A steam autoclave on castors needs a floor that carries its pressure vessel, switchgear and cabinet.

- Datum: middle of the underside; x right, y to the rear, z up.
- Four uprights stand on it with outer corners at (±285, ±315), rounded R14. Each covers 33 mm along both sides and has an M6 thread 9 mm from both faces. A fin, 4 mm behind each face, runs on to 55 mm from the corner.
- Castor stems, M10: (±228, ±266). Each passes through a pad, 64 mm across and 5 mm thick, welded on top of the floor.
- Two bars under the vessel, 560 x 40 x 10 mm, are welded across it at y = 119 and -209.
- Switchgear plate, M5: (-55, 225) and (165, 225).
- Cable gland M20: (150, 275).
- Panels and door start at z = 31. The door's foot hooks behind the front edge.
- Load: 117 kg with water and goods. On an uneven floor two castors carry it: 117 x 9.81 / 2 = 574 N each.
- Cooling air enters and drips leave below the vessel, at (0, -45).
- Splashed daily; 2,000 a year.

The floor must carry 117 kg between castors near its corners, and drips fall on it. I cut it from 2 mm stainless 304 and fold up a 30 mm rail along each side.

The rails give the stiffness. One rail has 2 x 30³ / 12 = 4,500 mm⁴, while the flat floor, 570 mm wide, has only 570 x 2³ / 12 = 380 mm⁴. They end 1 mm below the panels, and the front one gives the door's foot an edge to hook behind. The welded bars bring the vessel's weight out to the side rails, and the pads stiffen the sheet round the castor stems.

Each rail stops 33.5 mm from the corner, so it clears the uprights' faces by 0.5 mm. Their fins pass 2 mm behind the rail, but they stand just where its bend ends, 4 mm in from the edge. The bend's inner radius must be 2 mm at most, or the fins ride up on it. Relief slots, 2 mm wide, reach 7 mm in from the edge. The bend ends at 4 mm, so it can't tear the corner.

Fifteen slots of 60 x 6 mm lie between the vessel's two bars. They let air in and water out without cutting the sheet under the load. The holes are 6.6 mm for M6, 10.5 mm for the castors, 5.5 mm for M5 and 20.4 mm for the gland.

The model, in build123d:

```python
"""Base."""

from build123d import *

CUT = Mode.SUBTRACT
WIDTH = 570
DEPTH = 630
BASE_T = 2
BASE_RAIL = 30
EDGE_BREAK = 0.2  # on the cut edges
UPRIGHT_FACE = 33
UPRIGHT_R = 14
PORT_AT = 9
RAIL_INSET, RELIEF = UPRIGHT_FACE + 0.5, 2
CASTOR_X = 228
CASTOR_Y = 266
VESSEL_Y = -45
GEAR_X = 55
GEAR_Y = 241
GEAR_FEET = (-110, 110)
GEAR_FOOT_HOLE = 16
GLAND_AT = (150, 275)
GLAND_D = 20


def strip(length, t, *points):
    """Sheet bent at an inner radius t, along x; the (y, z) corners are those of its face on the outside of the first bend, which turns left."""
    with BuildPart() as part:
        with BuildSketch(Plane.YZ):
            with BuildLine():
                corners = [Vector(p) for p in points]
                lefts = [(b - a).cross(c - b).Z > 0 for a, b, c in zip(corners, corners[1:], corners[2:])]
                FilletPolyline(*points, radius=[2 * t if left else t for left in lefts])
                offset(amount=t, side=Side.LEFT)
            make_face()
        extrude(amount=length / 2, both=True)
    return part.part


def flange(length, height, t):
    """A square flange whose outer face is y = 0, with 3 t of the sheet that it rises from."""
    return strip(length, t, (-3 * t, 0), (0, 0), (0, height))


def deburred(sheet, t, size):
    """The sheet's cut edges are brushed to a break of that size on both sides; at 0 it is as cut."""
    if not size:
        return sheet
    cut = sheet.faces().filter_by(lambda face: 2 * face.area < 1.2 * t * sum(edge.length for edge in face.edges()))  # the faces that are t wide
    skins = set((sheet.faces() - cut).edges())
    return chamfer([edge for edge in cut.edges() if edge in skins and edge.length > 4 * t], size)  # the brush misses edges of up to 4 t, in the relief slots and at the ends of the bends


RAILS = [(Rot(0, 0, a) * Pos(0, (WIDTH if a % 180 else DEPTH) / 2), (DEPTH if a % 180 else WIDTH) - 2 * RAIL_INSET) for a in (90, 270, 0, 180)]


def tray(t, height):
    """A floor that reaches under the ends of the four uprights, with a rail folded between each two."""
    with BuildPart() as part:
        with BuildSketch():
            RectangleRounded(WIDTH, DEPTH, UPRIGHT_R)
            for edge, span in RAILS:
                with Locations(edge):
                    Rectangle(span, 4 * t, mode=CUT)
                    with GridLocations(span + RELIEF, 0, 2, 1):
                        SlotOverall(6 * t + RELIEF, RELIEF, rotation=90, mode=CUT)
            with GridLocations(WIDTH - 2 * PORT_AT, DEPTH - 2 * PORT_AT, 2, 2):
                Circle(3.3, mode=CUT)
        extrude(amount=t)
        for edge, span in RAILS:
            add(edge * flange(span, height, t))
    return part.part


edge_break = EDGE_BREAK

with BuildPart() as base:
    add(tray(BASE_T, BASE_RAIL))
    with BuildSketch():
        with GridLocations(2 * CASTOR_X, 2 * CASTOR_Y, 2, 2):
            Circle(5.25)
        with Locations(*[(GEAR_X + x, GEAR_Y - GEAR_FOOT_HOLE) for x in GEAR_FEET]):
            Circle(2.75)
        with Locations((0, VESSEL_Y)), GridLocations(80, 30, 3, 5):  # air comes in and drips go out
            SlotOverall(60, 6)
        with Locations(GLAND_AT):
            Circle(GLAND_D / 2 + 0.2)
    extrude(amount=BASE_T, mode=CUT)

result = deburred(base.part, BASE_T, edge_break)
```
